Please design the rear closure of a robot joint, 1,000 a year. It shields the drive board, cools it and lets the plugs in. Distances are rearward from the housing's end face, which is 78 mm across; x and y are from the axis.

- Spigot on the housing: 75.94 mm, 3 mm long.
- Three posts with M2.5 threads on a 66 mm circle at 80, 210 and 330 degrees, ending at 16 mm.
- Six transistors, each 5.1 x 6 mm, 1.8 W together, facing rearward at 15.6 mm, within x -33 to -15 and y -4 to 11. An adhesive pad 19 x 16 x 1 mm, to be squeezed by a quarter, lies on them.
- Power socket, 5.2 x 10.2 mm at (13, 0), standing out to 24 mm.
- Signal sockets (JST GH), up to 9.5 x 4.25 mm, at (-5.5, -22), (24.5, -6.5) and (24.5, 6.5), ending at 19 mm. Their latches lie toward +y, +y and -y in turn, and fingers must reach them.
- Motor socket, its three pins 3.5 mm apart along y around (-13, 20), ending at 18 mm; its body and plug, within x -9 to 8 and y 14 to 26, end at 19.6 mm.
- Brake and thermistor sockets with their plugs, up to 5 mm wide, 19 to 26 mm from the axis at 290 and 312 degrees, ending at 19 and 17.5 mm. Their leads and the motor plug's run on to 32 mm from the axis, ending at 18 mm.
- Three screw heads on the drive board, 4.7 mm across, on the 66 mm circle at 20, 140 and 260 degrees, ending at 16 mm.
- A turning tube, 15 mm across, in the centre.

Fitters will open it for repairs.

Cooling and sockets want opposite things of the floor: thick under the transistors, thin at the plugs. So the cup is turned from 6061 with a 6 mm floor, and a pocket is milled down to 2 mm where the sockets are. The land that stays carries the pad in a seat 0.35 mm deep, which leaves it 0.75 mm of its 1 mm. At 3 W/mK, over the transistors' own area, the pad warms by only 1.8 × 0.00075 / (3 × 0.000184) = 2.4 K.

The posts stand on the land and on two bosses left in the pocket, with the screw heads sunk in counterbores. Since the posts are unevenly spaced, the cover fits one way only.

Three windows open the floor. The two signal windows measure 11.5 x 11.5 and 11.5 x 18.5 mm, with room for a finger at each latch. The tube passes a 16 mm hole.

The rim is 76 mm inside and centres on the spigot. Because the pad sticks, a slot 6.5 mm wide and 1.5 mm high is cut through the rim's front edge, beside the pad, where a screwdriver pushes against the housing's end face. The spigot, 3 mm long, closes the slot inside. A notch in the rear edge would fail: at 3.3 mm deep in a 2 mm floor, it opens a hole about 4 mm long into the pocket, and a lever in it can push only on the drive board. Clear anodising finishes the cover.

The part in build123d (millimetres):

```python
"""Rear cover. z = 0 is its rear face, 22 mm rearward of the housing's end face; z runs toward the housing."""

from build123d import *

CLEAR = {2: 2.2, 2.5: 2.7, 3: 3.4}  # ISO 273
EDGE, LEAD_IN = 0.3, 0.5  # chamfers
BODY_D = 78
COVER_H = 22
COVER_CHAMFER = 1.5
LEVER_W, LEVER_H, LEVER_ANGLE = 6.5, 1.5, 180  # the screwdriver's slot in the front edge, beside the pad
CARRIER_D = 76
LAND_H = 6
POST_PCD = 66
COVER_POST_ANGLES = (80, 210, 330)
BOARD_POST_ANGLES = (20, 140, 260)
PAD_SIZE, PAD_AT, PAD_SINK, PAD_ROOM = (19, 16, 1), (-24, 3.5), 0.35, 1  # squeezed by a quarter
POWER_PINS = (13, 0)
MOTOR_PINS = (-13, 20)
COVER_BORE, COVER_STEP_Z, COVER_FLOOR, COVER_POCKET_D, COVER_HOLE_D = 75, 12, 2, 74, 16
LAND_X, COVER_BOSS_D, POCKET_CORNER, COVER_CBORE = -13, 8, 3.5, (5, 3)
HEAD_ROOM, PIN_ROOM = (6.5, 2), (10, 14)  # in the cooling land, for a board screw and for the motor socket's pins
SOCKET_WINDOWS = [(*POWER_PINS, 6.8, 11.8), (-5.5, -19, 11.5, 11.5), (24.5, 0, 11.5, 18.5)]  # x, y, length, width; each GH plug has 6 or more for a finger at its latch
WINDOW_CORNER = 1.6


def circle_of(diameter, angles, z=0, down=False):
    """Places on a bolt circle, each with its x outward; down turns them to face the rear."""
    return [Rot(0, 0, a) * Pos(diameter / 2, 0, z) * Rot(180 * down, 0, 0) for a in angles]


def corners(rows):
    """The (radius, z) points of a closed half section given as rows (diameter, z) or (diameter, z, chamfer)."""
    points = [Vector(row[0] / 2, row[1]) for row in rows]
    result = []
    for k, (row, point) in enumerate(zip(rows, points)):
        neighbours = (points[k - 1], points[(k + 1) % len(points)])
        result += [point + (n - point).normalized() * row[2] for n in neighbours] if len(row) > 2 else [point]
    return [(p.X, p.Y) for p in result]


def section(rows):
    with BuildSketch(Plane.XZ) as sketch:
        with BuildLine():
            Polyline(corners(rows), close=True)
        make_face()
    return sketch.sketch


def open_slot(radius, width):
    """A round-ended slot that runs out of the rim along +x."""
    with BuildSketch() as sketch:
        with Locations((radius + width, 0)):
            SlotCenterToCenter(2 * width, width)
    return sketch.sketch


COVER_ROWS = [
    (COVER_HOLE_D, 0, LEAD_IN), (BODY_D, 0, COVER_CHAMFER), (BODY_D, COVER_H, 0.2), (CARRIER_D, COVER_H, EDGE), (CARRIER_D, COVER_STEP_Z),
    (COVER_BORE, COVER_STEP_Z - 0.5), (COVER_BORE, LAND_H), (COVER_HOLE_D, LAND_H)]


def cover_pocket():
    """Room for the sockets; what stays is the cooling land under the bridge, and two screw bosses."""
    with BuildSketch() as sketch:
        Circle(COVER_POCKET_D / 2)
        with Locations((LAND_X, 0)):
            Rectangle(BODY_D, BODY_D, align=(Align.MAX, Align.CENTER), mode=Mode.SUBTRACT)
        with Locations(MOTOR_PINS):
            Rectangle(*PIN_ROOM)
        with Locations(circle_of(0, COVER_POST_ANGLES)):
            add(open_slot(POST_PCD / 2, COVER_BOSS_D), mode=Mode.SUBTRACT)
        offset(amount=-POCKET_CORNER)
        offset(amount=POCKET_CORNER)
    return sketch.sketch


def pad_seat():
    """It runs out over the land's edge."""
    with BuildSketch() as sketch:
        with Locations((PAD_AT[0] + POCKET_CORNER / 2, PAD_AT[1])):
            RectangleRounded(PAD_SIZE[0] + 2 * PAD_ROOM + POCKET_CORNER, PAD_SIZE[1] + 2 * PAD_ROOM, POCKET_CORNER - 0.3)
    return sketch.sketch


def socket_windows():
    with BuildSketch() as sketch:
        for x, y, length, width in SOCKET_WINDOWS:
            with Locations((x, y)):
                RectangleRounded(length, width, WINDOW_CORNER)
    return sketch.sketch


with BuildPart() as part:
    revolve(section(COVER_ROWS), Axis.Z)
    extrude(Pos(0, 0, COVER_FLOOR) * cover_pocket(), LAND_H - COVER_FLOOR, dir=(0, 0, 1), mode=Mode.SUBTRACT)
    with Locations(circle_of(POST_PCD, BOARD_POST_ANGLES[1:2], LAND_H)):
        Hole(HEAD_ROOM[0] / 2, HEAD_ROOM[1])
    extrude(Pos(0, 0, LAND_H) * pad_seat(), PAD_SINK, dir=(0, 0, -1), mode=Mode.SUBTRACT)
    extrude(socket_windows(), COVER_FLOOR, mode=Mode.SUBTRACT)
    with Locations(circle_of(BODY_D, [LEVER_ANGLE], COVER_H)):  # a screwdriver here lifts the cover off its pad
        Box(2 * (BODY_D - CARRIER_D), LEVER_W, 2 * LEVER_H, mode=Mode.SUBTRACT)
    with Locations(circle_of(POST_PCD, COVER_POST_ANGLES, down=True)):
        CounterBoreHole(CLEAR[2.5] / 2, COVER_CBORE[0] / 2, COVER_CBORE[1], LAND_H)

result = part.part
```
